A motor-driven gripper has its links and gears between two plates. The upper one belongs to the frame; this job is the lower one. Datum: the motor's mounting face and axis; x forward, y sideways, z up.

- Inner face at z = −13.8, against the ends of six 5.95 mm pillars with M3 threads, at (34, ±25.6), (66, ±10) and (10, ±19).
- The frame's wall has two tabs, 1.2 mm thick and 8 mm wide, at x = 0 to 1.2 and y = ±26, ending at z = −15. They must be held both ways along x.
- The motor's gearbox, 37 mm across, lies behind x = 0 on the axis.
- Arm plates stand at y = ±35.3.
- In cutting, the front pillars push forward on this plate with 120 N in all, and the middle pair pulls back.
- It comes off for service.
- Indoors, 50 a year.

The plate mostly has to keep six pillars in their places. Its own stress is small: at the front pair the section is 28 mm of 1.2 mm sheet, so 120 N gives under 4 MPa. DC01 of 1.2 mm, laser-cut flat and painted, puts all holes and slots in one cut. The paint is a thin wet coat, 0.03 mm at most. Powder, at 0.06 to 0.08 mm a face, would narrow the pillar holes to 3.04 to 3.08 mm, too tight for six M3 screws at once, and on slots and tabs together it would take 0.24 to 0.32 mm, where the play is 0.25.

The outline follows the pillars. It is 69 mm wide at the middle ones, which leaves 0.8 mm to each arm plate, then narrows from x = 38 to a 26 mm nose at x = 73. At least 4.6 mm of steel remains round the front holes. The pillar holes are 3.2 mm.

Two slots, 1.45 x 8.5 mm, take the frame's tabs. To hold a tab from behind, the plate must reach back past the wall, but in the middle the gearbox is in the way. So it has two small lands, 3.5 mm long, only behind the slots; they clear the gearbox by about 5 mm. Between them the plate's edge lies at x = 0.5. At x = 0 it would be right against the gearbox's face, with no gap for the cut's tolerance or the paint. Of the 0.5 mm, the play in the slots can take 0.13, the cut about 0.1 and the paint 0.03, so over 0.2 mm remains.

CAD program (build123d, mm):

```python
"""Gripper plate. z = 0 is its outer face, 15 mm below the motor's axis; the inner face is at z = 1.2."""

from build123d import *

SHEET = 1.2  # all black sheet
BEND_R = 1.2
M3_CLOSE = 3.2
END_PLAY = 0.5
MODULE = 1.25
TEETH = 29
WORM_D = 15  # single start, right hand
PITCH_R = MODULE * TEETH / 2
CENTRES = PITCH_R + WORM_D / 2
ARM_IN = 35.3
PLATE_HALF, PLATE_WAIST, PLATE_L, PLATE_NOSE = 34.5, 38, 73, 13
WALL_HALF = ARM_IN - SHEET - BEND_R
FOOT_TAB_Y, FOOT_TAB_W, FOOT_SLOT_PLAY, FOOT_LAND = 26, 8, 0.25, 3  # the motor wall's foot is tabbed into the lower plate
GEARBOX_GAP = 0.5  # from the gearbox's face, at x = 0, to the plate's edge between the lands
WINDOW_W = 6
CRANK_AT, ROCKER_AT, STAY_AT = (34, CENTRES), (66, 10), (10, 19)


def both_sides(*points):
    return [(x, side * y) for x, y in points for side in (1, -1)]


def gripper_plate_sketch(start, windows=()):
    side = [(start, WALL_HALF), (STAY_AT[0], PLATE_HALF), (PLATE_WAIST, PLATE_HALF), (PLATE_L, PLATE_NOSE)]
    with BuildSketch() as plate:
        Polygon(*[(x, -y) for x, y in side], *side[::-1], align=None)
        fillet(plate.vertices().filter_by(lambda v: v.X > STAY_AT[0] + 1), 4)
        with Locations(both_sides(CRANK_AT, ROCKER_AT, STAY_AT)):
            Circle(M3_CLOSE / 2, mode=Mode.SUBTRACT)
        for x, length in windows:
            with Locations((x, 0)):
                SlotOverall(length, WINDOW_W, rotation=90, mode=Mode.SUBTRACT)
    return plate.sketch


with BuildPart() as plate:
    with BuildSketch() as outline:
        add(gripper_plate_sketch(GEARBOX_GAP))
        with Locations(both_sides((GEARBOX_GAP, FOOT_TAB_Y))):
            Rectangle(FOOT_LAND + GEARBOX_GAP, 2 * (WALL_HALF - FOOT_TAB_Y), align=(Align.MAX, Align.CENTER))
        fillet(outline.vertices().group_by(Axis.X)[0], 1)
        with Locations(both_sides((SHEET / 2, FOOT_TAB_Y))):
            Rectangle(SHEET + FOOT_SLOT_PLAY, FOOT_TAB_W + END_PLAY, mode=Mode.SUBTRACT)
    extrude(amount=SHEET)

result = plate.part
```
